The moving head of a small machine has a U-shaped sheet cover that lifts out upward for service. Something must close its top, and come away without disturbing the cables behind.

Datum: the rear face of the head's 8 mm back plate, at mid-width; distances forward.
- Cover: 104 mm wide outside, its front face 88 mm forward, front corners 11.5 mm radius. Its upper edge is level with the plate's.
- Plate: M3 threads in its top edge, 4 mm forward, 34 mm either side of the middle.
- Rear hood, which stays in place: it starts at the datum, and a tongue 40 mm wide and 1.5 mm thick lies on the plate up to 8 mm forward.
- Dust and dropped screws must stay out.
- Load: handling only.
- 300 a year.

A separate flat cap is the simplest way to free the cover: two screws out, cap off, and the cover's way up is clear, past the hood and its cables.

I cut it from 1.5 mm steel, the same thickness as the hood's tongue, so the top ends level. The outline follows the cover's outside, 104 mm wide with 11.5 mm front corners, and rests on its upper edge all round. Dropped screws cannot get in, but the cap alone would let in dust: the notch's front edge lies 8.4 mm forward, just off the 8 mm plate, and leaves a slit 0.4 mm wide and 40.8 mm long. A self-adhesive strip of closed-cell foam, 50 mm long, 6 mm high and 3 mm thick, closes it. It is stuck to the plate's front face at mid-width, with its top 1 mm above the plate's edge; the cap presses it down level and laps 2.6 mm onto it. The other gaps round the tongue have the plate under them. The strip stays on the plate when the cap comes off, clear of the cover's way up.

At the rear a notch 40.8 mm wide and 8 mm deep passes round the tongue. It keeps 0.4 mm from the hood on every side, room for the powder coat and for small errors in the folded parts.

Both 3.4 mm holes lie over the back plate, the only solid metal there. The front needs no screw, because the cover carries it. Laser cutting gives the whole shape without a bend, and tumbling rounds the edges before coating.

The model, in build123d:

```python
"""Head cap. With the cap off, the cover lifts out; hood and cables stay.

Y runs to the rear, and the brief's datum is at y = 118. Z runs up from the cover's lower edge.
"""

import math
from functools import cache
from build123d import *

RIGHT = (1, 0, 0)
REAR = (0, 1, 0)
UP = (0, 0, 1)
CUT = Mode.SUBTRACT


def both(size, about=0):
    return (about - size, about + size)


def grid(*axes):
    """Every point that the x, y and z values give; each is one number or several."""
    xs, ys, zs = (a if isinstance(a, tuple) else (a,) for a in axes)
    return [(x, y, z) for x in xs for y in ys for z in zs]


CLEAR = {3: 3.4, 4: 4.5, 5: 5.5, 6: 6.6, 8: 9, 10: 11}
THIN = 1.5
MOUNT_T = 8
HEAD_HALF = 52
HEAD_H = 234
HEAD_FRONT = 30
HEAD_REAR = 118
HEAD_CAP_SCREW_X = both(34)
TONGUE_HALF = 20
PLATE_Y = HEAD_REAR - MOUNT_T  # the hood's tongue ends here too; a foam strip on this face closes the gap in front of it


def at(point, way):
    return Plane(point, z_dir=way).location


def mirrored(half):
    """A half outline completed about its second axis."""
    return [*half, *((-c[0], *c[1:]) for c in reversed(half))]


def sketch(plane, corners):
    """A closed outline through corners (u, v) or (u, v, radius)."""
    with BuildSketch(plane) as outline:
        Polygon(*(c[:2] for c in corners), align=None)
        for r in sorted({c[2] for c in corners if len(c) > 2 and c[2]}):
            fillet([v for v in outline.vertices() if any(c[2:] == (r,) and math.dist(c[:2], (v.X, v.Y)) < 1e-4 for c in corners)], r)
    return outline.sketch


def prism(axis, span, corners, mode=Mode.ADD, place=Location()):
    """An outline extruded over a span of X (corners are y, z), Y (x, z) or Z (x, y)."""
    plane, way = {"X": (Plane.YZ, RIGHT), "Y": (Plane.XZ, REAR), "Z": (Plane.XY, UP)}[axis]
    start = Plane(place * Pos(Vector(way) * span[0]) * plane.location)
    extrude(sketch(start, corners), span[1] - span[0], dir=start.z_dir * plane.z_dir.dot(Vector(way)), mode=mode)


@cache
def spun(*profile):
    with BuildPart() as round_part:
        revolve(sketch(Plane.XZ, list(dict.fromkeys([(0, profile[0][1]), *((d / 2, z) for d, z in profile), (0, profile[-1][1])]))), Axis.Z)
    return round_part.part


def turned(points, way, *profile, mode=Mode.ADD):
    """A profile of (diameter, height) revolved about the way through each point."""
    with Locations(*(at(p, way) for p in points)):
        add(spun(*profile), mode=mode)


def rod(points, way, d, span, mode=Mode.ADD):
    turned(points, way, (d, span[0]), (d, span[1]), mode=mode)


def drill(points, way, d, depth):
    """Holes into a face that looks along the way."""
    rod(points, way, d, (-depth, 0), CUT)


EDGE_Y = HEAD_REAR - MOUNT_T / 2
PLATE_H = HEAD_H - THIN

with BuildPart() as cap:
    prism("Z", (PLATE_H, HEAD_H), mirrored([(HEAD_HALF, HEAD_FRONT, 10 + THIN), (HEAD_HALF, HEAD_REAR - 0.4), (TONGUE_HALF + 0.4, HEAD_REAR - 0.4), (TONGUE_HALF + 0.4, PLATE_Y - 0.4)]))
    drill(grid(HEAD_CAP_SCREW_X, EDGE_Y, HEAD_H), UP, CLEAR[3], THIN)

result = cap.part
```
